This plate closes the underside of a 217 g camera quadcopter. It fences four propellers and is the side the aircraft lands on.

Positions are x forward, y left, in mm from the aircraft's centre.
- Rotor axes at (±32.1, ±35); propellers 50.8 across turn above the plate. They must come out downward through it, and their wash must leave freely.
- Ten M2 screws from below into 3.5 mm posts: (±55.3, ±51.9), (±33.4, 0), (−51.3, ±10.8), (0, ±60.8).
- An 8 W video transmitter, 33.5 square and turned 45 degrees, sits on top at the centre. Its M2 holes lie on the x and y axes, 18.0 from the centre. The plate must also offer the 20 mm stack pattern, on the same axes at 14.1. Its underside needs air.
- A rubber pad, 3 long by 10 wide, sits at x = 50.2 under the camera.
- Two soft holders stand on the plate and need it whole beneath them: the receiver's, squeezed by 0.3 against the housing above, from x = −46.5 back past the tail edge, 10.6 either side at its front and 13.8 from x = −49.8 to −53; and the capacitor's, round the post at (−33.4, 0), from x = −38 to −22 and 7 either side.
- Survives a 1 m drop onto a hard floor.
- 2,000 a year.

The plate must be tough, flat and mostly open. I cut it from 2 mm FR4, drilled and routed, so it needs no mould and takes knocks well.

Four full openings of 53.2 let the wash out without spokes and leave the propellers 1.2 all round. Only the corner bosses reach further in, to 26.0 from the axis, which still lets a 25.4 radius blade pass. The rings are 2.5 wide.

Bosses of 2.7 radius leave 1.6 of laminate round the 2.2 holes at the corners. Bridges 4 wide tie the front and rear rings together on each side, inboard of the side bars.

A diamond opening under the transmitter lets air reach it and stays inside both hole patterns. At the nose, a 3.5 wide bar carries the camera's pad, and the plate ends just ahead of it at x = 52. The tail and the strip round the rear centre post carry the two holders, so only screw holes pierce them. The rear propeller openings stop 8.4 from the centre line, clear of the capacitor's holder at 7, and pass the receiver's by 1.0. Inside corners are rounded for the router.

The model, in CadQuery:

```python
"""Lower guard."""

from math import asin, cos, degrees, radians, sin, sqrt
import cadquery as cq

M2_CLEAR = 2.2
PLATE_T = 2
MOTOR_DIAGONAL, MOTOR_Y = 95, 35
MOTOR_X = sqrt((MOTOR_DIAGONAL / 2) ** 2 - MOTOR_Y ** 2)
RING_IN = 26.6
RING_OUT = 29.1
CORNER_REACH, CORNER_ANGLE, BOSS_R = 28.7, 36, 2.7
WAIST_Y = 60.8
WAIST_EDGE = 62.5
SIDE_BAR_IN = 58.7
BRIDGE_Y = (37.8, 41.8)
CENTRE_POST_X, TAIL_POST = 33.4, (-51.3, 10.8)
TAIL_EDGE = -55.6
CORNER_R = 0.8  # inside corners take the router's cutter
STACK_PITCH, SMALL_STACK_PITCH, STACK_TURN = 25.5, 20, 45  # the 25.5 and 20 mm FPV stack patterns


def polar(reach, angle, centre=(0, 0)):
    return centre[0] + reach * cos(radians(angle)), centre[1] + reach * sin(radians(angle))


def on_ring(reach, angle):
    """A place round the front left motor."""
    return polar(reach, angle, (MOTOR_X, MOTOR_Y))


def both_sides(*points):
    """The points, then their mirror images across the centre line: a closed outline if they are one half of it."""
    return [*points, *((x, -y) for x, y in reversed(points) if y)]


def four_ways(x, y):
    """Front left, rear left, rear right, front right."""
    return [(x, y), (-x, y), (-x, -y), (x, -y)]


def stack(pitch):
    return [polar(pitch / sqrt(2), STACK_TURN + 45 + 90 * k) for k in range(4)]


MOTORS = four_ways(MOTOR_X, MOTOR_Y)
CORNER_POSTS = four_ways(*on_ring(CORNER_REACH, CORNER_ANGLE))
WAIST_POSTS = both_sides((0, WAIST_Y))
CENTRE_POSTS = [(CENTRE_POST_X, 0), (-CENTRE_POST_X, 0)]
TAIL_POSTS = both_sides(TAIL_POST)
POSTS = CORNER_POSTS + CENTRE_POSTS + TAIL_POSTS + WAIST_POSTS
LOWER_HOLES = POSTS + stack(STACK_PITCH) + stack(SMALL_STACK_PITCH)


def corners(body):
    """The upright edges at which an outline really turns."""
    def turns(edge):
        normals = [f.normalAt(edge.Center()) for f in edge.ancestors(body.val(), "Face")]
        return abs(normals[0].dot(normals[-1])) < 0.995
    return body.edges("|Z").filter(turns)


def discs(places, radius):
    return cq.Workplane().pushPoints(places).circle(radius).extrude(PLATE_T)


def outline(points, radius):
    """A polygon with rounded corners."""
    return cq.Workplane().polyline(points).close().extrude(PLATE_T).edges("|Z").fillet(radius)


def plate_outline(nose, nose_angle, tail, tail_angle):
    """The filled outer shape of four rings and the side bars that join them, with a boss at each outer post. The openings are cut later."""
    drop = RING_OUT - (WAIST_EDGE - MOTOR_Y)
    side_r = (MOTOR_X ** 2 + drop ** 2) / (2 * drop) - RING_OUT
    touch = 90 + degrees(asin(MOTOR_X / (side_r + RING_OUT)))
    rear = lambda angle: four_ways(*on_ring(RING_OUT, angle))[1]
    plate = (
        cq.Workplane()
        .polyline([*nose, on_ring(RING_OUT, nose_angle)])
        .threePointArc(on_ring(RING_OUT, 45), on_ring(RING_OUT, touch))
        .threePointArc((0, WAIST_EDGE), rear(touch))
        .threePointArc(rear(45), rear(tail_angle))
        .polyline(tail, includeCurrent=True)
        .close()
        .extrude(PLATE_T)
        .mirror("XZ", union=True)
        .union(discs(CORNER_POSTS + WAIST_POSTS, BOSS_R))
    )
    return corners(plate).fillet(CORNER_R)


def waist_window(y0, y1, radius):
    """The opening between a front and a rear ring, on the left side."""
    window = (
        cq.Workplane(origin=(0, (y0 + y1) / 2, 0))
        .rect(MOTOR_X + 8, y1 - y0)
        .extrude(PLATE_T)
        .cut(discs(MOTORS[:2], RING_OUT))
    )
    return corners(window).fillet(radius)


def guard_ring():
    """The opening of the front left ring in the lower guard."""
    window = discs(MOTORS[:1], RING_IN).cut(discs(CORNER_POSTS[:1], BOSS_R))
    return corners(window).fillet(2)


plate = plate_outline([(52, 0), (52, 11.6), (56.4, 13.4)], -31, [(TAIL_EDGE, 13), (TAIL_EDGE, 0)], -39)
left = (
    guard_ring()
    .mirror("YZ", union=True)
    .union(waist_window(BRIDGE_Y[1], SIDE_BAR_IN, 1.6))
    .union(waist_window(24, BRIDGE_Y[0], 1.6))
)
guard = (
    plate
    .cut(left)
    .cut(left.mirror("XZ"))
    .cut(outline(both_sides((37.5, 5.4), (45, 8.8), (48.5, 7.5)), 1))
    .cut(outline([polar(10, 90 * k) for k in range(4)], 2))  # cools the video unit
    .faces(">Z")
    .workplane(origin=(0, 0, PLATE_T))
    .pushPoints(LOWER_HOLES)
    .hole(M2_CLEAR)
)

result = guard
```
